- Closes the gear side of a hand chain hoist, keeps grease in and fingers out, and carries the rating plate.
- Origin: main axis, on the outer face of a round side plate 180 mm across and 6 mm thick.
- Fixing: M14 studs at (±46, 60) and (0, −60). The cover rests on steel feet 4 mm high, under 24 mm lock washers and nuts.
- Inside: two 82.2 mm gears centred at (±46.5, 0), up to 39.5 mm high; bush ends at the same centres up to 46.9 mm; a bracket reaching ±42 mm up and down, 44.9 mm high.
- Outside: a flat round-ended rating plate, 155 × 61 mm, with 3 mm rivets at (±47.5, ±26.5).
- Width at most 210 mm.
- Knocks, dust and damp; no lifting load.
- 8,000 a year.

The gears fill a wide, low oval, while the studs need low seats near the plate. One drawn shell does both, in 1.5 mm DC01, which stands a deep draw. Three stages form it, then it is trimmed, pierced and powder coated.

A domed lid 184 mm across overlaps the plate's rim by 5 mm with 0.5 mm of gap. From it rises an oval of 188 × 88 mm, whose ends stand 2 mm beyond the lid and widen the gap there to 2.5 mm, still too narrow for a finger. The inside of its top is 48.5 mm above the plate, 1.6 mm over the bush ends, and its long walls clear the bracket by 0.5 mm. The flat top takes the rating plate.

Three dimples bring the sheet down onto the feet, so the stud nuts clamp the cover without extra screws. Their walls lean 40 degrees, which eases the draw and leaves room for a socket. Outer radii of 12 mm on the oval and 14 mm on the lid let the metal flow. The 15 mm stud holes and 3.2 mm rivet holes come after drawing, so they stay round and in place.

CAD program (FreeCAD, mm):

```python
"""Gear cover. Here z = 0 is its rim, 5 mm below the outer face of the side plate."""

from math import cos, radians, sin, tan

import FreeCAD as App
import Part
from FreeCAD import Vector

STAYS = [(-46, 60), (46, 60), (0, -60)]
STAY_THREAD = 14
BRACKET_T = 4
BODY_D, OVAL_L, OVAL_W, OVAL_R, CROWN_R = 184, 188, 88, 12, 14
COVER_T, SKIRT, CROWN_H, OVAL_H = 1.5, 5, 19, 55
SEAT_H = SKIRT + BRACKET_T + COVER_T
BROW_W, BROW_FOOT, DIMPLE_W, DIMPLE_R, DIMPLE_SLOPE = 62, 34, 32, 12, 40
FLARE_AT, FLARE_ANGLE, FLARE_R = -70, -55, 25
RIVET_HOLE = 3.2
RIVETS = [(x, z) for x in (-47.5, 47.5) for z in (-26.5, 26.5)]


def polar(radius, angle, about=(0, 0)):
    return about[0] + radius * cos(radians(angle)), about[1] + radius * sin(radians(angle))


def creases(body):
    """The sharp edges above the rim."""
    def sharp(edge):
        point = edge.valueAt(edge.FirstParameter + 0.4 * (edge.LastParameter - edge.FirstParameter))
        if point.z <= 0.01:
            return False
        normals = [face.normalAt(*face.Surface.parameter(point)) for face in body.ancestorsOfType(edge, Part.Face)]
        return normals[0].getAngle(normals[-1]) > radians(3)
    return [edge for edge in body.Edges if sharp(edge)]


def rounded_outline(points, radii, z):
    """A closed wire around these corners, each with its own radius (0 leaves it sharp)."""
    points = [Vector(x, y, z) for x, y in points]
    corners = []
    for i, (corner, radius) in enumerate(zip(points, radii)):
        back = (points[i - 1] - corner).normalize()
        ahead = (points[(i + 1) % len(points)] - corner).normalize()
        half = back.getAngle(ahead) / 2
        start = corner + back * (radius / tan(half))
        middle = corner + (back + ahead).normalize() * (radius / sin(half) - radius)
        end = corner + ahead * (radius / tan(half))
        corners.append((start, middle, end))
    edges = []
    for i, (start, middle, end) in enumerate(corners):
        edges.append(Part.LineSegment(corners[i - 1][2], start).toShape())
        if radii[i] > 0:
            edges.append(Part.Arc(start, middle, end).toShape())
    return Part.Wire(edges)


def dimple_outlines(inset, rise):
    """The outlines of the three dimples, this far above their floor."""
    spread = rise * tan(radians(DIMPLE_SLOPE))
    grow = inset * tan(radians(90 - DIMPLE_SLOPE) / 2) + spread
    side, room = DIMPLE_W / 2 + grow, 100
    z = SEAT_H - inset + rise
    outlines = []
    for way in (-1, 1):
        x, y, reach = way * (BROW_W + room) / 2, BROW_FOOT + room / 2, room / 2 + grow
        points = [(x - reach, y - reach), (x + reach, y - reach), (x + reach, y + reach), (x - reach, y + reach)]
        outlines.append(rounded_outline(points, [DIMPLE_R + grow] * 4, z))
    bend = (side, FLARE_AT + spread * tan(radians(90 + FLARE_ANGLE) / 2))
    flank, radii = [polar(60, FLARE_ANGLE, bend), bend, (side, -10 + spread)], [0, FLARE_R - grow, DIMPLE_R + grow]
    outlines.append(rounded_outline(flank + [(-x, y) for x, y in flank[::-1]], radii + radii[::-1], z))
    return outlines


def cover_form(inset):
    """The gear cover as a solid, this far inside its outer skin: a domed lid, three dimples for the nuts, and the oval."""
    dimples = []
    for low, high in zip(dimple_outlines(inset, 0), dimple_outlines(inset, 12)):
        dimple = Part.makeLoft([low, high], True, True)
        # The flared dimple's end lies outside the lid and stays sharp
        foot = [e for e in dimple.Edges
                if e.CenterOfMass.z < SEAT_H - inset + 0.01 and e.BoundBox.YMax > -BODY_D / 2]
        dimples.append(dimple.makeFillet(6 + inset, foot))

    form = Part.makeCylinder(BODY_D / 2 - inset, CROWN_H - inset)
    form = form.makeFillet(CROWN_R - inset, [e for e in form.Edges if e.CenterOfMass.z > CROWN_H - inset - 0.01])
    for dimple in dimples:
        form = form.cut(dimple)
    form = form.removeSplitter()
    form = form.makeFillet(5 - inset, creases(form))

    x, r = (OVAL_L - OVAL_W) / 2, OVAL_W / 2 - inset
    slot = Part.Wire([
        Part.LineSegment(Vector(-x, -r, 0), Vector(x, -r, 0)).toShape(),
        Part.Arc(Vector(x, -r, 0), Vector(x + r, 0, 0), Vector(x, r, 0)).toShape(),
        Part.LineSegment(Vector(x, r, 0), Vector(-x, r, 0)).toShape(),
        Part.Arc(Vector(-x, r, 0), Vector(-x - r, 0, 0), Vector(-x, -r, 0)).toShape(),
    ])
    oval = Part.Face(slot).extrude(Vector(0, 0, OVAL_H - inset))
    oval = oval.makeFillet(OVAL_R - inset, [e for e in oval.Edges if e.CenterOfMass.z > OVAL_H - inset - 0.01])
    form = form.fuse(oval).removeSplitter()
    return form.makeFillet(4 + inset, creases(form))


cover = cover_form(0).cut(cover_form(COVER_T))
for x, y in STAYS:
    cover = cover.cut(Part.makeCylinder(STAY_THREAD / 2 + 0.5, OVAL_H + 2, Vector(x, y, -1)))
for x, y in RIVETS:
    cover = cover.cut(Part.makeCylinder(RIVET_HOLE / 2, OVAL_H + 2, Vector(x, y, -1)))

result = cover.removeSplitter()
Part.show(result)
```
